The tool half of a gripper's hand-operated coupling, 300 a year, mates as follows (z from the lower seam). Below: an adapter's Ø40.2 recess with its seat at -2.5, a Ø8 thimble that rises to -2 on the centreline, three M3 screws reaching 5 mm in (R17, -55°, 65°, 185°), a 3 mm dowel (R16, 105°), and a Ø22.4 board at -8 on two M2 screws (R8.7, -30°, 150°). Above, at 12: a robot flange located by a 3 mm dowel (R16, 90°), with air at R17.5, 15° and 165°, past 3 x 1 O-rings; it goes on down into the adapter, past two more in the adapter's seat. A Ø15.96 stub enters 11.5 mm, held with 600 N by a Ø5.96 cross pin (z 6, 125°) on a seat slanted 30°, with a 2.5 mm keeper (R16, 3.45 mm beside the pin's axis) and an M4 plunger from below (R11); its lever's Ø6.4 nose latches at R17, 41°, with a Ø3.9 bolt. An M8 x 0.5 socket (-135°, z 5.6) and a 3 mm lamp (-90°, z 8) face outward. Swarf is about.

Most of the features stand on one axis or enter from the side, so the housing is turned from 6061 bar, then milled from both faces and three sides, and black anodised.

The cross pin lies at mid-height, with 3 mm of metal above its bore and 5.5 mm below. The bore runs on past the stub's socket, so the pin rests on both sides. The seat's slant turns the stub's 600 N into 600 / cos 30° = 693 N on the pin, friction aside. On the short side 401 N bears on about 3 x 6 mm, or 22 MPa.

The stub's Ø16 socket is blind: a 1 mm floor keeps swarf off the board while the tool is off the robot. Two Ø4.6 posts carry the board, and a 6 mm wide curved pocket takes the leads down from socket and lamp. A flat 20.2 mm from the centreline seats the electrical socket.

The upper air recesses are Ø4.9, so they grip the 5 mm O-rings when the coupling is open. A 7.2 mm pocket lets the lever's nose swing in over the bolt's hole.

The model, in OpenSCAD:

```openscad
// Coupling housing. Tool half of the coupling: socket, lock bore, air passages, the board's posts and the way for the leads.

$fn = 96;

FRONT = -90;
SLIP = 0.04;
PIN_FIT = 0.02;  // dowel holes are reamed so much under to hold, or over to locate
REAM_STOCK = 0.2;  // a blind reamed hole is drilled so much smaller and deeper
REAM_RUNOUT = 0.6;
FINE_EDGE = 0.2;
EDGE = 0.3;
LEAD = 0.5;
M2 = 2;
M3 = 3;
M4 = 4;
GLAND_DEPTH = 0.75;
FLANGE_D = 42;
SCREW_COUNT = 3;
SCREW_R = 17;
SCREW_ANGLE = -55;
AIR_R = 17.5;
GRIP_ANGLE = 15;
RELEASE_ANGLE = 165;
AIR_ANGLES = [GRIP_ANGLE, RELEASE_ANGLE];
AIR_D = 2;
TRANSFER_D = 4.9;
PILOT_D = 40.2;
PILOT_H = 2.5;
DOWEL_D = 3;
DOWEL_SUNK = 4.5;
DOWEL_R = 16;
DOWEL_ANGLE = 105;  // one dowel clocks the housing, the other the robot flange
INDEX_ANGLE = 90;
DOWEL_HOLE_DEPTH = DOWEL_SUNK + 0.6;
DOWEL_MOUTH = DOWEL_D + 2 * EDGE;
HOUSING_H = 12;
HOUSING_MID = HOUSING_H / 2;
SCREW_TAP_DEPTH = 6;
SCREW_DRILL_DEPTH = 7.5;
SOCKET_ANGLE = -135;
SOCKET_Z = 5.6;
SOCKET_FLAT_R = 20.2;
LAMP_HOLE_D = 3.1;
LAMP_Z = 8;
PRY_H = 1;  // slot in the upper face, to pry the coupling apart
PRY_FLOOR_R = 20.3;
WAY_R = 12.6;  // pocket for the leads
WAY_W = 6;
WAY_FROM = -154;
WAY_H = 10.4;
FLOOR_T = 1;  // the floor keeps swarf off the board while the tool is off the robot
THIMBLE_ROOM_D = 9;
POST_D = 4.6;  // the board hangs on two posts
POST_H = 5.5;
POST_R = 8.7;
POST_ANGLES = [-30, 150];
POST_Z = -PILOT_H - POST_H;
LOCK_ANGLE = 125;
LOCK_D = 6;
LOCK_BORE_DEPTH = 33.8;
LOCK_MOUTH = LOCK_D + 2 * LEAD;
KEEPER_X = 16;
KEEPER_Y = 3.45;
PIN_D = 2.5;
KEEPER_L = 12;
PIN_MOUTH = PIN_D + 2 * EDGE;
KEEPER_DEPTH = KEEPER_L + EDGE;  // a shoulder and the adapter shut the keeper in
PUNCH_D = 2;
DETENT_X = 11;
STUB_D = 16;
LEVER_SWEEP = 84;
NOSE_R = 17;
CATCH_ANGLE = LOCK_ANGLE - LEVER_SWEEP;
POCKET_W = 7.2;  // the nose swings into it
POCKET_L = 10;
POCKET_Z = 0.7;
POCKET_ANGLE = CATCH_ANGLE + 40;
CATCH_HOLE_D = 4.2;
NOTCH_ANGLE = -55;
SCOOP_D = 12;
SOCKET_L = 6.4;
SOCKET_THREAD_D = 8;
BOARD_TAP_DEPTH = 4.8;
BOARD_DRILL_DEPTH = 6;
PITCH = [[M2, 0.4], [M3, 0.5]];
FLIP = [180, 0, 0];
EPS = 0.01;
THROUGH = PILOT_H + HOUSING_H + EPS;

function tap_drill(d) = d - lookup(d, PITCH);

// Puts children at a radius and an angle, moved aside along the tangent.
module polar(r, angle, z = 0, aside = 0) {
    rotate(angle) translate([r, aside, z]) children();
}

// Turns the Z of children away from the centreline.
module radial(r, angle, z) {
    polar(r, angle, z) rotate([0, 90, 0]) children();
}

// The hole cutters start at the origin and go up into the material.
module hole(d, depth) {
    translate([0, 0, -EPS]) cylinder(d = d, h = depth + EPS);
}

module tapped_hole(d, tap_depth, drill_depth) {
    hole(d, tap_depth);
    hole(tap_drill(d), drill_depth);
}

module reamed_hole(d, fit, mouth, depth) {
    hole(d + fit, depth);
    hole(d - REAM_STOCK, depth + REAM_RUNOUT);
    // 90 degree countersink
    translate([0, 0, -EPS])
        cylinder(h = mouth / 2 + EPS, r1 = mouth / 2 + EPS, r2 = 0);
}

module body() {
    pilot_r = (PILOT_D - SLIP) / 2;
    flange_r = FLANGE_D / 2;
    stub_r = STUB_D / 2;
    rotate_extrude($fn = 192)
        polygon([
            [0, -FLOOR_T],
            [THIMBLE_ROOM_D / 2, -FLOOR_T],
            [THIMBLE_ROOM_D / 2, -PILOT_H],
            [pilot_r - EDGE, -PILOT_H],
            [pilot_r, -PILOT_H + EDGE],
            [pilot_r, 0],
            [flange_r - FINE_EDGE, 0],
            [flange_r, FINE_EDGE],
            [flange_r, HOUSING_H - FINE_EDGE],
            [flange_r - FINE_EDGE, HOUSING_H],
            [stub_r + LEAD, HOUSING_H],
            [stub_r, HOUSING_H - LEAD],
            [stub_r, 0],
            [0, 0]
        ]);
    for (a = POST_ANGLES)
        polar(POST_R, a, POST_Z) cylinder(d = POST_D, h = POST_H + EPS);
}

module lead_way() {
    h = WAY_H + PILOT_H + EPS;
    rotate(WAY_FROM)
        rotate_extrude(angle = FRONT - WAY_FROM, $fn = 192)
            translate([WAY_R - WAY_W / 2, -PILOT_H - EPS]) square([WAY_W, h]);
    for (a = [WAY_FROM, FRONT])
        polar(WAY_R, a, -PILOT_H - EPS) cylinder(d = WAY_W, h = h);
}

module nose_pocket() {
    polar(NOSE_R, CATCH_ANGLE, POCKET_Z)
        rotate(POCKET_ANGLE - CATCH_ANGLE)
            linear_extrude(HOUSING_H)
                hull()
                    for (x = [0, POCKET_L])
                        translate([x, 0]) circle(d = POCKET_W);
}

difference() {
    body();

    for (a = POST_ANGLES)
        polar(POST_R, a, POST_Z)
            tapped_hole(M2, BOARD_TAP_DEPTH, BOARD_DRILL_DEPTH);

    lead_way();

    for (i = [0 : SCREW_COUNT - 1])
        polar(SCREW_R, SCREW_ANGLE + i * 360 / SCREW_COUNT, -PILOT_H)
            tapped_hole(M3, SCREW_TAP_DEPTH, SCREW_DRILL_DEPTH);

    polar(DOWEL_R, DOWEL_ANGLE, -PILOT_H)
        reamed_hole(DOWEL_D, PIN_FIT, DOWEL_MOUTH, DOWEL_HOLE_DEPTH);
    polar(DOWEL_R, INDEX_ANGLE, HOUSING_H) rotate(FLIP)
        reamed_hole(DOWEL_D, -PIN_FIT, DOWEL_MOUTH, DOWEL_HOLE_DEPTH);

    for (a = AIR_ANGLES)
        polar(AIR_R, a, HOUSING_H) rotate(FLIP) {
            hole(AIR_D, THROUGH);
            hole(TRANSFER_D, GLAND_DEPTH);
        }

    radial(FLANGE_D / 2, LOCK_ANGLE, HOUSING_MID) rotate(FLIP)
        reamed_hole(LOCK_D, 0, LOCK_MOUTH, LOCK_BORE_DEPTH);

    polar(KEEPER_X, LOCK_ANGLE, -PILOT_H, KEEPER_Y) {
        reamed_hole(PIN_D, -PIN_FIT, PIN_MOUTH, KEEPER_DEPTH);
        hole(PUNCH_D, THROUGH);
    }

    polar(DETENT_X, LOCK_ANGLE, -PILOT_H)
        hole(M4, PILOT_H + HOUSING_MID);

    nose_pocket();
    polar(NOSE_R, CATCH_ANGLE, -PILOT_H)
        hole(CATCH_HOLE_D, PILOT_H + POCKET_Z + EPS);

    polar(PRY_FLOOR_R + SCOOP_D / 2, NOTCH_ANGLE, HOUSING_H) rotate(FLIP)
        hole(SCOOP_D, PRY_H);

    radial(SOCKET_FLAT_R, SOCKET_ANGLE, SOCKET_Z) {
        translate([-FLANGE_D / 2, -FLANGE_D / 2, 0])
            cube([FLANGE_D, FLANGE_D, SOCKET_L]);
        rotate(FLIP) hole(SOCKET_THREAD_D, SOCKET_FLAT_R - WAY_R);
    }

    radial(WAY_R, FRONT, LAMP_Z)
        cylinder(d = LAMP_HOLE_D, h = FLANGE_D / 2);
}
```
